Behind the robot's head we need a bracket for the drag chain's moving end, a solenoid and a few small parts, about 1 kg in all. Datum: x left from the head's middle, y rearward from the head's back face, z up from its lower screw row.

- Head: M4 threads at x ±38, z 0 and 26.
- Chain end: stands on z 42.3, M4 at x 27, y 74 and 90. The chain, 34 wide about y 82, leaves to the right from x -1 and bends down.
- On the same level: solenoid, M3 at x -30, y 15 and 55; junction box, M3 at x 13 and 43, y 19; earth terminals, M4 at x 29, y 46 and 58; a cover's stay, M3 from below at x 43, y 98.
- Cover's back wall: inside at y 109.5, M3 at x ±30, z 64 and 78.

It rides at 500 mm/s. 200 a year.

Three faces are wanted: one against the head, one level, one against the cover's back. A single sheet folded to a Z gives all three with two bends and no joints.

It is 5052, folded at an inside radius of one thickness. In the usual H32 temper, 4 mm sheet wants one and a half, 6 mm, and may crack at the 4 mm drawn, so it must be ordered in the soft O temper, which takes one. That is strong enough: 1 kg at the rear edge, 110 mm out, puts 1080 N mm on a section of 96 x 4² / 6 = 256 mm³, or 4 MPa, against a yield of about 65. At 4 mm, the M3 and M4 threads are cut straight into the sheet, so nobody has to hold nuts behind the head. The holes are drilled and tapped after folding, so the bends don't shift them.

The shelf is 96 mm wide. Its front flange hangs down 50 mm to reach both screw rows on the head, and its rear flange rises 43 mm to the cover's screws. The right rear corner of the level part is cut away from x -1 outward, where the chain bends down. The cut runs 13 mm up the rear flange, and the rest of that flange carries on above it.

CAD program (CadQuery, mm):

```python
"""Chain shelf. Carries the chain's moving end, the solenoid and the head cover.

x runs left from the head's middle, as in the brief. But y runs forward, with the head's back face at -25, and z runs up from the bench, with the lower screw row at 520. So +x and +y point to the head's left and front here.
"""

import math
from itertools import product as combinations
import cadquery as cq

SHEET = 1.5                             # painted aluminium covers
CLEARANCE = {2.5: 2.9, 3: 3.4, 4: 4.5, 5: 5.5, 6: 6.6, 8: 9}
HEAD_X = -51
BASE_Z = 25
COLUMN_Z = (BASE_Z, 479)
COLUMN_CAP_T = 6
BEAM_TOP = COLUMN_Z[1] + COLUMN_CAP_T
CHAIN_W, CHAIN_H, CHAIN_PITCH, CHAIN_START, CHAIN_Y = 34, 19, 20, -250, 544
CHAIN_LINKS = (17, 6, 7)
CHAIN_R = CHAIN_PITCH / 2 / math.sin(math.pi / 2 / CHAIN_LINKS[1])
CHAIN_Z = (BEAM_TOP + CHAIN_H / 2, BEAM_TOP + CHAIN_H / 2 + 2 * CHAIN_R)
CHAIN_TURN = CHAIN_START + CHAIN_LINKS[0] * CHAIN_PITCH
CHAIN_END = CHAIN_TURN - CHAIN_LINKS[2] * CHAIN_PITCH
CHAIN_SCREW = (28, 8)
Z_AXIS_Y = 437
Z_BODY_Y = (-25, 14)
HEAD_COVER_Y = (-136, -44)
SHELF_HALF, SHELF_T, SHELF_Z = 48, 4, CHAIN_Z[1] - CHAIN_H / 2
SHELF_SCREWS, HEAD_COVER_SCREWS = (38, (520, 546)), (30, (584, 598))
SOLENOID_AT, JUNCTION_AT = (-30, -60), (28, -44)
SHELF_EARTHS = (29, (-71, -83))
STAY_AT = (43, -123)


def pm(half, middle=0):
    return (middle - half, middle + half)


def grid(*values):
    """Every combination of the coordinates; each is a number or several."""
    return list(combinations(*[v if isinstance(v, (tuple, list)) else (v,) for v in values]))


SHELF_CHAIN_SCREWS = grid(HEAD_X - CHAIN_END + CHAIN_SCREW[0], pm(CHAIN_SCREW[1], Z_AXIS_Y - CHAIN_Y))
SOLENOID_SCREWS = grid(SOLENOID_AT[0], pm(20, SOLENOID_AT[1])) + grid(pm(15, JUNCTION_AT[0]), JUNCTION_AT[1])

front, back = Z_BODY_Y[0], HEAD_COVER_Y[0] + SHEET + SHELF_T
bottom, top = SHELF_SCREWS[1][0] - 8, HEAD_COVER_SCREWS[1][1] + 7

# bent sheet, inside radius one thickness
shelf = (
    cq.Workplane("YZ", origin=(-SHELF_HALF, 0, 0))
    .moveTo(front, bottom)
    .lineTo(front, SHELF_Z - 2 * SHELF_T)
    .tangentArcPoint((-2 * SHELF_T, 2 * SHELF_T))
    .lineTo(back + SHELF_T, SHELF_Z)
    .tangentArcPoint((-SHELF_T, SHELF_T))
    .lineTo(back, top)
    .lineTo(back - SHELF_T, top)
    .lineTo(back - SHELF_T, SHELF_Z + SHELF_T)
    .tangentArcPoint((2 * SHELF_T, -2 * SHELF_T))
    .lineTo(front - 2 * SHELF_T, SHELF_Z - SHELF_T)
    .tangentArcPoint((SHELF_T, -SHELF_T))
    .lineTo(front - SHELF_T, bottom)
    .close()
    .extrude(2 * SHELF_HALF)
)

# the chain's bend comes in here
notch_y = (back - SHELF_T, Z_AXIS_Y - CHAIN_Y + CHAIN_W / 2 + 3)
shelf = shelf.cut(
    cq.Workplane("XY")
    .box(HEAD_X - CHAIN_END + SHELF_HALF, notch_y[1] - notch_y[0], SHELF_T + 13, centered=False)
    .translate((-SHELF_HALF, notch_y[0], SHELF_Z - SHELF_T))
)

# screws to the head and the head cover
shelf = (
    shelf.copyWorkplane(cq.Workplane("XZ", origin=(0, front, 0)))
    .pushPoints(grid(pm(SHELF_SCREWS[0]), SHELF_SCREWS[1]))
    .circle(CLEARANCE[4] / 2)
    .cutBlind(SHELF_T)
    .copyWorkplane(cq.Workplane("XZ", origin=(0, back, 0)))
    .pushPoints(grid(pm(HEAD_COVER_SCREWS[0]), HEAD_COVER_SCREWS[1]))
    .circle(3 / 2)
    .cutBlind(SHELF_T)
)

# chain, earths, stay and solenoid
shelf_top = cq.Workplane("XY", origin=(0, 0, SHELF_Z))
shelf = (
    shelf.copyWorkplane(shelf_top)
    .pushPoints(SHELF_CHAIN_SCREWS + grid(*SHELF_EARTHS))
    .hole(4, SHELF_T)
    .copyWorkplane(shelf_top)
    .pushPoints([STAY_AT])
    .hole(CLEARANCE[3], SHELF_T)
    .copyWorkplane(shelf_top)
    .pushPoints(SOLENOID_SCREWS)
    .hole(3, SHELF_T)
)

result = shelf
```
